The left leaf of a pair of outdoor doors is a 50 mm sandwich panel. It shuts first, and the right leaf then closes over its free edge. Design the edging along its bottom. Sizes run from the leaf's lower left corner, seen from outside.

- The leaf is 750 mm wide. Its bottom laps the sill's outer face by 20 mm and presses a sponge seal, 13 x 10 mm, against it.
- At the left it meets an upright edging of the same section.
- At the right it meets a plain upright channel, from 735 to 770 mm, cut at 45 degrees from 25 mm above the leaf's lower edge.
- The right leaf's raised edge begins at 750 mm, stands 9 mm proud of the frame's face and shuts over that channel.
- A gale of 0.7 kPa puts about 100 N on this edge.
- 200 a year; the section should also suit every other door and wall panel, 13 km a year in all.

What sets this edge apart is its right end, where the other leaf has to shut over it. For the rest it can share one section with all doors and panels, and 13 km a year justifies an extrusion die. I use 6063-T6, powder-coated.

The section is a channel that grips the 50 mm panel, with a hollow bead in front, 27 mm wide and 9 mm high. The bead laps the sill and holds the seal.

The piece is sawn 795 mm long, with 45 degree mitres. That is longer than the leaf is wide, but the right mitre rises inward: 25 mm up it has come back to 770 mm, just where the upright channel begins.

From 748.5 mm on, the bead is milled away down to the frame's face. The other leaf's bead starts at 750 mm, so 1.5 mm stay free between them. Left whole, the two beads would collide.

Two 4.2 mm holes, 60 and 720 mm along, take rivets into the skin.

The part in FreeCAD (millimetres):

```python
"""LV left rail."""

import FreeCAD as App
import Part
from FreeCAD import Vector

THROUGH = 6000  # longer than any piece
RIVET_HOLE = 4.2
LAP = 20
EDGE_W, EDGE_T, BEAD_W, BEAD_H, BEAD_R, BEAD_GAP = 45, 2, 27, 9, 6, 2
PANEL_T = 50
BACK_W = 70
BACK_T = 3
LINING_Y = EDGE_T + PANEL_T
BACK_Y = LINING_Y + BACK_T
MEETING_SHOWN, MEETING_GAP = 15, 1.5
RIVET_IN = 38
RAIL_RIVET_IN = 60
width = 750


def outline(*corners):
    """A polygon of (z, y) corners; a square corner's third number is its radius."""
    points = [Vector(0, c[1], c[0]) for c in corners]
    edges = []
    last = points[0]
    for i in range(1, len(corners)):
        corner = points[i]
        if len(corners[i]) > 2:
            radius = corners[i][2]
            back = (points[i - 1] - corner).normalize() * radius
            ahead = (points[(i + 1) % len(points)] - corner).normalize() * radius
            centre = corner + back + ahead
            middle = centre + (corner - centre).normalize() * radius
            start, end = corner + back, corner + ahead
            edges.append(Part.LineSegment(last, start).toShape())
            edges.append(Part.Arc(start, middle, end).toShape())
            last = end
        else:
            edges.append(Part.LineSegment(last, corner).toShape())
            last = corner
    edges.append(Part.LineSegment(last, points[0]).toShape())
    return Part.Face(Part.Wire(edges))


def mitres(length, depth):
    """What two 45 degree cuts leave of a length whose long side lies on the first axis."""
    corners = [(0, 0), (length, 0), (length - depth, depth), (depth, depth), (0, 0)]
    face = Part.Face(Part.makePolygon([Vector(x, -THROUGH, z) for x, z in corners]))
    return face.extrude(Vector(0, 2 * THROUGH, 0))


def edging_section():
    """A channel for the sandwich, and a hollow bead that laps the frame and holds the seal: (from the leaf's edge, inward)."""
    t, web = EDGE_T, BEAD_W - EDGE_T
    return outline((0, -BEAD_GAP), (0, -BEAD_H, BEAD_R), (BEAD_W, -BEAD_H, BEAD_R), (BEAD_W, 0), (EDGE_W, 0), (EDGE_W, t), (BEAD_W, t),
                   (BEAD_W, LINING_Y), (BACK_W, LINING_Y), (BACK_W, BACK_Y), (web, BACK_Y),
                   (web, t - BEAD_H, BEAD_R - t), (t, t - BEAD_H, BEAD_R - t), (t, -BEAD_GAP))


green_middle = (EDGE_W + width - MEETING_SHOWN) / 2
rail_rivet_xs = (RAIL_RIVET_IN, 2 * green_middle - RAIL_RIVET_IN)
length = width + LAP + BEAD_W - EDGE_T

rail = edging_section().extrude(Vector(length, 0, 0))
rail = rail.common(mitres(length, BACK_W))

# room for the other leaf's bead
notch_x = width - MEETING_GAP
rail = rail.cut(Part.makeBox(length - notch_x, BEAD_H, BACK_W, Vector(notch_x, -BEAD_H, 0)))

for x in rail_rivet_xs:
    rail = rail.cut(Part.makeCylinder(RIVET_HOLE / 2, EDGE_T, Vector(x, 0, RIVET_IN), Vector(0, 1, 0)))

result = rail.removeSplitter()
Part.show(result)
```
